Everything that the tow cable pulls on a 223 kg towed body enters its frame through this member. It bridges two upright frame rings of 316, whose facing sides are 298 mm apart, and is fixed to both for good.

Take the rear ring's front face and the hull's axis as datum. The tow bracket stands on a flat at height 168, centred on the hull. Its base is 12 mm thick, and four M12 x 30 screws hold it, on the centreline at 35.5, 93.5, 151.5 and 209.5 mm from the datum. A thin steel shell of radius 147 runs underneath and mustn't be touched by the screws. The rings reach out to radius 179.5, but above height 160 the rear one has a notch 100.4 mm wide, open at the rim; on its floor lies an 8 mm plate of the frame that ends flush with the ring's front face.

The bracket brings in 4.8 kN upward with 3.6 kN forward, or, from the tail, a pitching moment of 2.1 kN m. It sits in flowing seawater. Six a year.

The pitching moment governs. Over 298 mm it makes a couple of 7.05 kN at the rings. The longest free end, from the last screw to the front ring, is 88.5 mm, which gives 624 N m there even if the welds are counted as hinges.

A flat bar of 100 x 20, less the 12 mm thread, has a section modulus of 5,870 mm³, so it sees 106 MPa; 316 yields at 205. That is a stock size, so the piece is only sawn to 298 mm, drilled and tapped.

The thickness also suits the screws. They reach 18 mm into the bar, one and a half diameters, and end 2 mm inside its lower face. That face lies at height 148, 1 mm above the shell. The bar is the same 316 as the frame, so it welds to the rings without a mixed joint.

The part in FreeCAD (millimetres):

```python
"""Spine. z = 0 is its top face, at height 168. x runs forward from the towed body's tail end; the rear ring's front face is at x = 1403.
It is butt-welded between the two front rings."""

import FreeCAD as App
import Part
from FreeCAD import Vector

FACE_X = 1924
SEAL_RING_T = 16
HOUSING_L = 187
SEAL_X = FACE_X - SEAL_RING_T
HOUSING_X = SEAL_X - HOUSING_L
MOUNT_T = 8
MOUNT_X = HOUSING_X - MOUNT_T
RING_T = 12
RING_PITCH = 310
RING_XS = [MOUNT_X - RING_T - k * RING_PITCH for k in range(3)]  # from the front
SHELL_L = RING_PITCH - RING_T
SPINE_X = RING_XS[1] + RING_T
SPINE_W = 100
SPINE_T = 20
BRACKET_X0 = 1419
BRACKET_X1 = 1632
BASE_T = 12
BASE_PITCH = 58
BASE_X = (BRACKET_X0 + BRACKET_X1) / 2
DOWN = Vector(0, 0, -1)
BASE_SCREWS = [Vector((k - 1.5) * BASE_PITCH, 0, BASE_T) for k in range(4)]
SPINE_TAPS = [Vector(BASE_X, 0, -BASE_T) + p for p in BASE_SCREWS]


def drilled(shape, places, d, depth):
    return shape.cut([Part.makeCylinder(d / 2, depth, p, DOWN) for p in places])


spine = Part.makeBox(SHELL_L, SPINE_W, SPINE_T, Vector(SPINE_X, -SPINE_W / 2, -SPINE_T))
spine = drilled(spine, SPINE_TAPS, 12, SPINE_T)

result = spine
Part.show(result)
```
